A drone's arm folds down by hand. This part ends its outer half at the fold. Datum: arm axis at the parting face, x outward, z up.

1. The arm tube, 40 mm outside, starts at x 12.5.
2. Hinge: a level 6 mm pin at x 0, z -17, in a brass bush 8 mm outside and 12 long. The other half's fork is 12.2 mm wide inside, 28 outside. Its end is rounded to a radius of 6.3 mm about the pin, and its flat underside lies 6.5 mm below the pin's axis.
3. Swing: 90 degrees down, stopped against the fork's underside with 45 N m.
4. Lift: 165 N at x 533.
5. Latch: a 4 mm cross pin on links 19 mm apart pulls toward the hub at x 14, z 28.5, with up to 620 N. It bears on a plunger (head 11 x 2, stem 5) over disc springs, 10 mm outside and 4.6 high.
6. Two 5 mm leads and one of 2.5 mm cross into a 24.2 x 19 window centred at z 4.2.
7. 600 a year.

Lift makes 88 N m about a pin 17 mm below the axis. The end faces press together at the top. With that contact taken at the sleeve's rim, some 39 mm above the pin, the hinge is pulled with about 2.2 kN. The tongue keeps 2.5 mm of metal above and below the bush: 2,250 / (2 x 2.5 x 12) = 38 MPa. The stop pulls harder: the heel meets the fork some 5.1 mm from the pin's axis, so 45 N m make 8.8 kN, and 8,800 / (2 x 2.5 x 12) = 147 MPa. 7075-T6 yields at about 500 MPa, so the tongue holds. I mill the whole part from 7075-T6, because tongue, hook and tube seat must stay in line.

The 45 mm sleeve is 65 mm long, with a 40.2 mm bore for glue, a 2.4 mm wall and three M4 safety screws. Its end wall is 12 mm thick.

On top, an 18 mm wide hook fits between the links. A stepped bore from the face and the back takes plunger and springs, which rest on a 2.4 mm web.

Below, a 28 mm wide heel meets the fork when the arm hangs. The 20 x 14 mm lead window runs on in a 4 mm spigot, which keeps the leads off the parting edge while the arm is out. When the arm hangs, they bend over the spigot's mouth. A sharp edge there can chafe them, so I round its inner edge to 1 mm, half the spigot's wall.

The part in FreeCAD (millimetres):

```python
"""Outer sleeve."""

import math
import FreeCAD as App
import Part
from FreeCAD import Vector

DOWN = Vector(0, 0, -1)
RIGHT = Vector(1, 0, 0)
LEFT = Vector(-1, 0, 0)
AFT = Vector(0, 1, 0)
FORE = Vector(0, -1, 0)
BOTH = (1, -1)
BOND = 0.2


def radial(axis, radius, spots, d, depth):
    """Holes square to a tube along that axis; a spot is a place along it and the side that the hole is on."""
    return [(axis * s + side * radius, side * -1, d, depth) for s, side in spots]


ARM_D = 40
SLEEVE_D = 45
OUTER_SLEEVE = 65
OUTER_END = 12
OUTER_SCREWS = [(45, AFT), (45, FORE)]
OUTER_LUG = 56
PIVOT_Z = -17
BUSH_D = 8
KNUCKLE, KNUCKLE_R, KNUCKLE_ROOM, HEEL_L = 6.5, 3.5, 7.5, 13
FORK_W = 28
TONGUE_W = 12
HOOK_L = 28
WINDOW, WINDOW_Z, SPIGOT_WALL, SPIGOT_L = (20, 14), 4, 2, 4  # the wires' way through the fold
MOUTH_R = 1  # of the spigot's inner edge, over which the wires bend when the arm hangs
LATCH_PIN = 4
CATCH_AT = (14, 28.5)
HOOK_W = 18
HOOK_TOP, HOOK_PLAY, HOOK_SET = 35.3, 0.8, 0.5
LATCH_DISC, DISC_PAIRS, DISC_SET = (10, 5.2, 0.5, 0.75), 4, 0.1  # outside, bore, thickness and free height; how far each pair is squeezed
DISC_PITCH = LATCH_DISC[2] + LATCH_DISC[3] - DISC_SET
PLUNGER_HEAD = (11, 2)
PLUNGER_STEM = 5
PLUNGER_TRAVEL = (-0.25, 0.5)
CLIP_ROOM = (8, 3)
PLUNGER_X = CATCH_AT[0] - LATCH_PIN / 2 - PLUNGER_HEAD[1]  # under its head
DISC_X = PLUNGER_X - DISC_PAIRS * DISC_PITCH
OUTER_HOLES = radial(RIGHT, SLEEVE_D / 2, OUTER_SCREWS + [(OUTER_LUG, DOWN)], 4, 4.5)
OUTER_HOLES += [(Vector(0, TONGUE_W / 2, PIVOT_Z), FORE, BUSH_D, TONGUE_W)]
OUTER_HOLES += [(Vector(HOOK_L, 0, CATCH_AT[1]), LEFT, d + 0.2, HOOK_L - x) for d, x in ((PLUNGER_HEAD[0], PLUNGER_X - PLUNGER_TRAVEL[1]), (LATCH_DISC[0], DISC_X))]
OUTER_HOLES += [(Vector(0, 0, CATCH_AT[1]), RIGHT, *CLIP_ROOM), (Vector(0, 0, CATCH_AT[1]), RIGHT, PLUNGER_STEM + 0.1, DISC_X)]


def drill(shape, holes):
    """Cuts these holes in the shape."""
    for at, along, d, depth in holes:
        shape = shape.cut(rod(at - along * 0.3, along, d, depth + 0.3))
    return shape


def block(x, y, z):
    """A box between these pairs of coordinates."""
    return Part.makeBox(abs(x[1] - x[0]), abs(y[1] - y[0]), abs(z[1] - z[0]), Vector(min(x), min(y), min(z)))


def rod(start, way, d, length):
    """A cylinder from that point along that way."""
    return Part.makeCylinder(d / 2, length, start, way)


def rounded_block(x, width, height, r):
    """A box around the window's axis, with its edges along X rounded."""
    box = block(x, (-width / 2, width / 2), (WINDOW_Z - height / 2, WINDOW_Z + height / 2))
    return box.makeFillet(r, [e for e in box.Edges if e.BoundBox.YLength < 0.01 and e.BoundBox.ZLength < 0.01])


def rib(top, top_w, r, length):
    """A rib from the sleeve's axis to that height, with fillets of radius r where it meets the round sleeve."""
    reach = SLEEVE_D / 2 + r
    y = top_w / 2 + r
    z = math.copysign(math.sqrt(reach ** 2 - y ** 2), top)
    k = SLEEVE_D / 2 / reach
    middle = Vector(0, -1 - y / reach, -z / reach)
    middle.normalize()
    middle = Vector(0, y, z) + middle * r
    right, left = [Part.Arc(Vector(0, s * top_w / 2, z), Vector(0, s * middle.y, middle.z), Vector(0, s * k * y, k * z)).toShape() for s in BOTH]
    over = Part.makePolygon([Vector(0, -top_w / 2, z), Vector(0, -top_w / 2, top), Vector(0, top_w / 2, top), Vector(0, top_w / 2, z)])
    under = Part.makePolygon([Vector(0, k * y, k * z), Vector(0, 0, 0), Vector(0, -k * y, k * z)])
    return Part.Face(Part.Wire(over.Edges + [right] + under.Edges + [left])).extrude(RIGHT * length)


x, z = CATCH_AT[0] - HOOK_SET, CATCH_AT[1]
seat = LATCH_PIN / 2 + 0.06
sleeve = rod(Vector(0, 0, 0), RIGHT, SLEEVE_D, OUTER_SLEEVE)
sleeve = sleeve.fuse(rib(HOOK_TOP, HOOK_W, 3.2, HOOK_L)).removeSplitter()
# the heel meets the fork's underside when the arm hangs, and bears 45 N m
sleeve = sleeve.fuse(rib(PIVOT_Z - KNUCKLE, FORK_W, 5.2, HEEL_L)).removeSplitter()
sleeve = sleeve.cut(rod(Vector(OUTER_END, 0, 0), RIGHT, ARM_D + BOND, OUTER_SLEEVE - OUTER_END))
sleeve = sleeve.makeChamfer(0.4, [e for e in sleeve.Edges if e.BoundBox.XMin > OUTER_SLEEVE - 0.01])

# the hook
low, high = z - 0.2, z + HOOK_PLAY + 0.2
diagonal = seat * math.sqrt(0.5)
y = -HOOK_W
start = Vector(x, y, low - seat)
end = Vector(x - 0.2, y, high + math.sqrt(seat ** 2 - 0.2 ** 2))
hook = Part.makePolygon([start, Vector(HOOK_L + 1, y, low - seat), Vector(HOOK_L + 1, y, z + 9), Vector(x - 0.2, y, z + 9), end]).Edges
hook += [
    Part.Arc(end, Vector(x - diagonal, y, high + diagonal), Vector(x - seat, y, high)).toShape(),
    Part.LineSegment(Vector(x - seat, y, high), Vector(x - seat, y, low)).toShape(),
    Part.Arc(Vector(x - seat, y, low), Vector(x - diagonal, y, low - diagonal), start).toShape(),
]
sleeve = sleeve.cut(Part.Face(Part.Wire(hook)).extrude(Vector(0, 2 * HOOK_W, 0)))

knuckle = block((-KNUCKLE, KNUCKLE), (-TONGUE_W / 2, TONGUE_W / 2), (PIVOT_Z - KNUCKLE, PIVOT_Z + KNUCKLE))
knuckle = knuckle.makeFillet(KNUCKLE_R, [e for e in knuckle.Edges if e.BoundBox.XMax < -KNUCKLE + 0.01 and e.BoundBox.ZLength < 0.01])
sleeve = sleeve.fuse(knuckle).removeSplitter()
for s in BOTH:  # room for the fork
    sleeve = sleeve.cut(rod(Vector(0, s * TONGUE_W / 2, PIVOT_Z), Vector(0, s, 0), 2 * KNUCKLE_ROOM, 20))
    sleeve = sleeve.cut(block((0, KNUCKLE), (s * TONGUE_W / 2, s * SLEEVE_D / 2), (-SLEEVE_D, PIVOT_Z)))

sleeve = sleeve.fuse(rounded_block((-SPIGOT_L, 0), WINDOW[0] + 2 * SPIGOT_WALL, WINDOW[1] + 2 * SPIGOT_WALL, 5.5)).removeSplitter()
sleeve = sleeve.cut(rounded_block((-SPIGOT_L - 1, OUTER_END + 1), *WINDOW, 3.5))
mouth = [f for f in sleeve.Faces if f.BoundBox.XLength < 0.01 and abs(f.CenterOfMass.x + SPIGOT_L) < 0.01][0]
sleeve = sleeve.makeFillet(MOUTH_R, [e for w in mouth.Wires if not w.isSame(mouth.OuterWire) for e in w.Edges])
sleeve = drill(sleeve, OUTER_HOLES).removeSplitter()

result = sleeve
Part.show(result)
```
